A robot's reach shaft is driven at its lower end by an 8 mm wide T2.5 belt from a 28-tooth motor pulley, and must turn three times slower than the motor. The shaft's end is 17 mm in diameter and 24 mm long up to a step, with a flat 0.8 mm deep and 8 mm long, centred 15.5 mm above the end. Taking that end as datum, the belt runs in the lowest 11.5 mm, and a carriage plate with a 72 mm hole has its underside at 18 mm. A sheet ring that keeps the belt from dropping off is screwed on below with three M3 screws on a 58 mm circle. The torque is up to 2 N m, and the pulley must come off from below without taking out the shaft.

Three times 28 gives 84 teeth, with a tip diameter of 66.3 mm. At 2 N m the belt pulls with 2 / 0.0334 = 60 N.

The toothed rim is 11.5 mm wide for the 8 mm belt. Above it a 30 mm hub continues to 24 mm, where it meets the shaft's step; that sets the height without measuring. An M4 set screw in the hub bears on the shaft's flat, so the drive doesn't rely on friction alone. It stands 15.5 mm up, 4 mm above the rim and 2.5 mm below the carriage plate, where a key can still reach it from the side. With the screw loosened, the pulley slides off downwards.

Three M3 threads go right through the rim for the keeper ring. The part is turned from 7075, hobbed and anodised. Hobbing needs no special mould and gives grooves that fit the belt without play.

CAD program (CadQuery, mm):

```python
"""Reach pulley."""

import math
import cadquery as cq

LEAD = 0.5  # lead-in chamfers
T25 = (2.5, 0.27, 0.33, 0.75, 0.75, 0.48)  # zero-gap grooves: the belt's teeth, 1.5 wide at the root, bear on both flanks
DRIVE_TEETH = 84


def pitch_r(form, teeth):
    return form[0] * teeth / (2 * math.pi)


def tip_r(form, teeth):
    return pitch_r(form, teeth) - form[1]


PULLEY_T = 11.5
KEEPER_SCREW_R = 29
REACH_Z = 20
REACH_END = 17
REACH_STEP = 44
REACH_SET_Z = 35.5


def grooves(form, teeth, z0, z1):
    """The tooth spaces of a pulley, the first on +x."""
    depth, mouth, floor = form[3:]
    flare = mouth + (mouth - floor) * 0.2 / depth
    space = (
        cq.Workplane("XY", origin=(0, 0, z0))
        .polyline([(-depth, -floor), (0.2, -flare), (0.2, flare), (-depth, floor)])
        .close()
        .extrude(z1 - z0)
        .val()
    )
    return (
        cq.Workplane("XY")
        .polarArray(tip_r(form, teeth), 0, 360, teeth)
        .eachpoint(lambda loc: space.moved(loc))
    )


REACH_HUB_R = 15

pulley = (
    cq.Workplane("XY")
    .circle(tip_r(T25, DRIVE_TEETH))
    .extrude(PULLEY_T)
    .union(cq.Workplane("XY").circle(REACH_HUB_R).extrude(REACH_STEP - REACH_Z))
    .faces(">Z")
    .workplane()
    .hole(REACH_END)
)
pulley = pulley.faces(">Z").edges().chamfer(LEAD)
pulley = pulley.faces("<Z").edges(cq.selectors.RadiusNthSelector(0)).chamfer(LEAD)

pulley = pulley.cut(grooves(T25, DRIVE_TEETH, 0, PULLEY_T))

set_screw = (
    cq.Workplane("YZ", origin=(REACH_HUB_R, 0, REACH_SET_Z - REACH_Z))
    .circle(4 / 2)
    .extrude(-8)
)
keeper_screws = (
    cq.Workplane("XY")
    .polarArray(KEEPER_SCREW_R, 0, 360, 3)
    .circle(3 / 2)
    .extrude(PULLEY_T)
)
pulley = pulley.cut(set_screw).cut(keeper_screws)

result = pulley
```
